Design the first gear of the train that turns a welding robot's tool flange, together with whatever carries it. A belt pulley drives it, and it drives an idler.

Measure from the idler's inner face, outward along the axis. The idler has 43 teeth of module 1, is 6 mm wide, and its axis is 33.5 mm away. Two ball bearings, 8 × 19 × 6, sit at 8 to 14 mm and at 35 to 41 mm. A lip seal for an 8 mm shaft runs between 15 and 22 mm. The pulley has an 8 mm bore, sits at 42 to 57 mm and is held by one M4 set screw at mid-width.

Torque reaches about 1 N m, speed about 3,400 rpm, in grease, with constant reversing. Play here shows at the torch. 1,500 a year.

Twice 33.5 mm less the idler's 43 leaves 24 teeth of module 1. A separate gear on a shaft would need a key, and its play would show at the torch, so gear and shaft are one piece, 57 mm long.

The teeth are 6 mm wide, to match the idler. At 1 N m the tooth force is 1 / 0.012 = 83 N, which is little. Wear from reversing matters more, so the part is 42CrMo4 with hardened teeth. The seal's lip would wear a groove in a soft shaft, so the journal is hardened under it too, to at least 45 HRC.

An 11 mm shoulder stands off the teeth and stops the inner bearing at 8 mm. From there an 8 mm journal runs to the end, ground for bearings, seal and pulley alike. A flat 0.5 mm deep, over the last 13 mm, gives the set screw a seat and keeps its burr out of the pulley's bore. Turning comes first, then hobbing, hardening and grinding.

The part in FreeCAD (millimetres):

```python
"""Input pinion."""

import FreeCAD as App
import Part
from FreeCAD import Vector
from math import acos, cos, degrees, pi, radians, sin, tan

PULLEY_Y = 78
PULLEY_WIDE = 15
GEAR_FLOOR = -35.5
GEAR_WIDE = 6
BACKLASH = 0.06
PINION_TEETH = 24


def polar(r, angle):
    return Vector(r * cos(radians(angle)), r * sin(radians(angle)), 0)


def teeth(count):
    """The face of an involute spur gear of module 1 and 20 degrees, with a tooth on +x."""
    base, root, tip = count / 2 * cos(radians(20)), count / 2 - 1.25, count / 2 + 1

    def half(r):
        roll = acos(min(base / r, 1))
        return degrees((pi / 2 - BACKLASH) / count + tan(radians(20)) - radians(20) - tan(roll) + roll)
    foot = max(base, root + 0.2)
    edges = []
    for angle in (360 * k / count for k in range(count)):
        root_in, foot_in, mid_in, tip_in = (polar(r, angle - half(r)) for r in (root, foot, count / 2, tip))
        root_out, foot_out, mid_out, tip_out = (polar(r, angle + half(r)) for r in (root, foot, count / 2, tip))
        edges += [
            Part.LineSegment(root_in, foot_in).toShape(),
            Part.Arc(foot_in, mid_in, tip_in).toShape(),
            Part.LineSegment(tip_in, tip_out).toShape(),
            Part.Arc(tip_out, mid_out, foot_out).toShape(),
            Part.LineSegment(foot_out, root_out).toShape(),
            Part.LineSegment(root_out, polar(root, angle + 360 / count - half(root))).toShape(),
        ]
    return Part.Face(Part.Wire(edges))


GEAR_PLANE = GEAR_FLOOR - 0.5
INPUT_END = PULLEY_Y + PULLEY_WIDE + GEAR_PLANE
INPUT_SECTION = [(0, GEAR_WIDE), (6.3, GEAR_WIDE), (5.5, GEAR_WIDE + 0.8), (5.5, 8), (4, 8),
                 (4, INPUT_END - 0.5), (3.5, INPUT_END), (0, INPUT_END)]
INPUT_FLAT = Part.makeBox(1, 24, 20, Vector(3.5, -12, INPUT_END - 13))

gear = teeth(PINION_TEETH).extrude(Vector(0, 0, GEAR_WIDE))
section = [Vector(r, 0, z) for r, z in INPUT_SECTION]
shaft = Part.Face(Part.makePolygon(section + section[:1])).revolve(Vector(0, 0, 0), Vector(0, 0, 1), 360)
pinion = gear.fuse(shaft).removeSplitter()
pinion = pinion.cut(INPUT_FLAT)

result = pinion
Part.show(result)
```
